- Crossbar at the front and at the rear of a small pavement robot's base frame. It joins the frame to the guard rails outside the wheels.
- Datum: the bar's middle. All the bars here lie at one level.
- Two lengthwise frame bars, 20 x 20 mm with M5 threads in their ends, butt against its inner face at ±190 mm.
- Two guard rails, 20 x 20 mm and drilled for M5, run past its ends. Their inner faces stand at ±317 mm.
- On its top the front bar carries a sensor shelf (M5 at ±38 mm) and a lift's foot (M5 at 122 and 152 mm). Both may need shifting at assembly.
- Load: 270 N fore and aft at one guard rail, when the robot drives against a post.
- Outdoors, rain and splash.
- Two a year.

Two bars a year don't justify welding or special sections, so I saw them from stock 20 x 20 slotted 6063 profile, the size of the bars that they meet. The slots take nuts anywhere along the top, so the shelf and the lift's foot can be shifted.

The length is 634 mm, exactly the distance between the guard rails. Each end's core is tapped M5, 14 mm deep, for the screw through the rail. Cross holes of 5.5 mm at ±190 let screws pass into the ends of the frame bars. There are no others: the lift's foot is held from above, in the slot, so a cross hole beside its screws, at 153 mm, would have no mate. It would only make the bar handed; with the two holes at ±190 the bar fits either way round.

The worst section is at the frame bar, 137 mm from the guard rail's middle. The profile's section modulus there is about 710 mm³, so the stress is 270 x 137 / 710 = 52 MPa, against some 170 MPa at yield. Bare aluminium stands the weather.

The part in FreeCAD (millimetres):

```python
"""Bumper bar."""

"""A length of profile along z, with tapped ends ("s" start, "e" end) and cross holes along x, which is fore and aft; y points up.

It starts at z = 0, so that the brief's datum, the bar's middle, lies at z = 317.
"""

import FreeCAD as App
import Part
from FreeCAD import Vector

X, Z = Vector(1, 0, 0), Vector(0, 0, 1)
CLEAR = {3: 3.4, 4: 4.5, 5: 5.5, 8: 9}  # ISO 273 medium
BAR, CORE, LIP, END_THREAD = 20, 4.2, 1.6, 14
HALF = BAR / 2
SLOT = [(3.1, 0), (3.1, LIP), (5.5, LIP), (5.5, 3.4), (2.8, 6.1)]  # half a slot: across, depth
FRAME_X, GUARD_X = 190, 327  # the side frames; the rails outside the wheels


def rod(d, at, way, length):
    return Part.makeCylinder(d / 2, length, Vector(*at), way)


def holes(d, points, way, depth):
    """Holes from the points inward."""
    return [rod(d, p, way, depth) for p in points]


def slotted_outline(width, depth, slots):
    """A profile's outline; slots gives the slots' places along the front, right, back and left face."""
    points = []
    for k, places in enumerate(slots):
        along, out = (width / 2, depth / 2) if k % 2 == 0 else (depth / 2, width / 2)
        side = [(0.6 - along, 0)]
        for s in places:
            side += [(s - a, d) for a, d in SLOT] + [(s + a, d) for a, d in SLOT[::-1]]
        for s, d in [*side, (along - 0.6, 0)]:
            points.append([(s, d - out), (out - d, s), (-s, out - d), (d - out, -s)][k])
    return points


BAR_OUTLINE = slotted_outline(BAR, BAR, [[0]] * 4)
start = HALF - GUARD_X
end = GUARD_X - HALF
ends = "se"
across = (-FRAME_X, FRAME_X)

length = end - start
outline = [Vector(x, y, 0) for x, y in BAR_OUTLINE]
profile = Part.Face(Part.makePolygon(outline + outline[:1])).extrude(Z * length)
profile = profile.cut(rod(CORE, (0, 0, 0), Z, length))

tools = holes(5, [(0, 0, {"s": 0, "e": length - END_THREAD}[e]) for e in ends], Z, END_THREAD)
tools += holes(CLEAR[5], [(-HALF, 0, s - start) for s in across], X, BAR)
for tool in tools:
    profile = profile.cut(tool)

result = profile
Part.show(result)
```
